Please draw the cap that finishes the column of a vibratory finishing bowl. It covers the upper end of the column's urethane lining and carries the lid over a spinning weight. It must come off for relining, since the lining's core leaves upward.

Below it is a flange, 405 mm outside and 334 mm in the bore, with six M8 threads on a radius of 180 mm, every 60° from 40°. The lining round that flange ends level with its top, at a radius of 234 mm.

The lid is a flat disc of 433 mm, 3 mm thick and 3 kg. Three M6 screws hold it on a radius of 185 mm, at 10°, 130° and 250°. It has no holes for the M8 screws and must lie flat, below the cap's rim. With the lid off, the weight, 330 mm across, has to lift out.

The bowl shakes up to 2.5 mm each way vertically at 130 rad/s, wet. Plan for 40 a year.

A ring 489 mm across reaches 10.7 mm beyond the lining and so shields its upper end from media. That overhang would trap the core, which is why the ring is a separate, screwed part.

It is laser-cut from 25.4 mm S235 plate; rim and recess are then turned. The recess, 436 mm across and 6 mm deep, gives the lid 1.5 mm a side and sets it 3 mm below the rim. The 19.4 mm of plate underneath takes the M6 threads. The bore is 334 mm, so the weight passes with 2 mm a side.

The six M8 screws lie under the lid. Their countersinks are 18.5 mm wide at 90°, which drops a 17.9 mm head 0.3 mm below the recess's floor, and the lid stays flat.

Ring and lid weigh 20 kg. Shaken at 0.0025 × 130² = 42 m/s², they pull upward with 20 × (42 − 9.8) = 640 N, or 107 N a screw, which is little for M8.

CAD program (CadQuery, mm):

```python
"""Column ring."""

import math
import cadquery as cq

PLATE_1 = 25.4
CLEAR = {4: 4.5, 6: 7, 8: 9, 10: 11, 12: 13.5, 16: 17.5}
RING_R = 244.5
RING_T = PLATE_1
RING_BORE = 334
RECESS_D = 436
RECESS_H = 6
RING_CHAMFER = 1.5
LID_SCREW_R = 185
LID_SCREW_AZ = [10 + 120 * k for k in range(3)]
RING_SCREW_R = 180
RING_SCREW_SINK = 18.5
RING_SCREW_AZ = [az + side * 30 for az in LID_SCREW_AZ for side in (-1, 1)]


def polar(az, r):
    return (r * math.sin(math.radians(az)), -r * math.cos(math.radians(az)))


ring = (
    cq.Workplane("XY")
    .circle(RING_R)
    .circle(RING_BORE / 2)
    .extrude(RING_T)
    .faces(">Z")
    .edges(cq.selectors.RadiusNthSelector(-1))
    .chamfer(RING_CHAMFER)
)
ring = ring.faces(">Z").workplane().circle(RECESS_D / 2).cutBlind(-RECESS_H)
ring = (
    ring.faces(">Z")
    .workplane(offset=-RECESS_H)
    .pushPoints([polar(az, LID_SCREW_R) for az in LID_SCREW_AZ])
    .hole(6)
    .pushPoints([polar(az, RING_SCREW_R) for az in RING_SCREW_AZ])
    .cskHole(CLEAR[8], RING_SCREW_SINK, 90)
)

result = ring
```
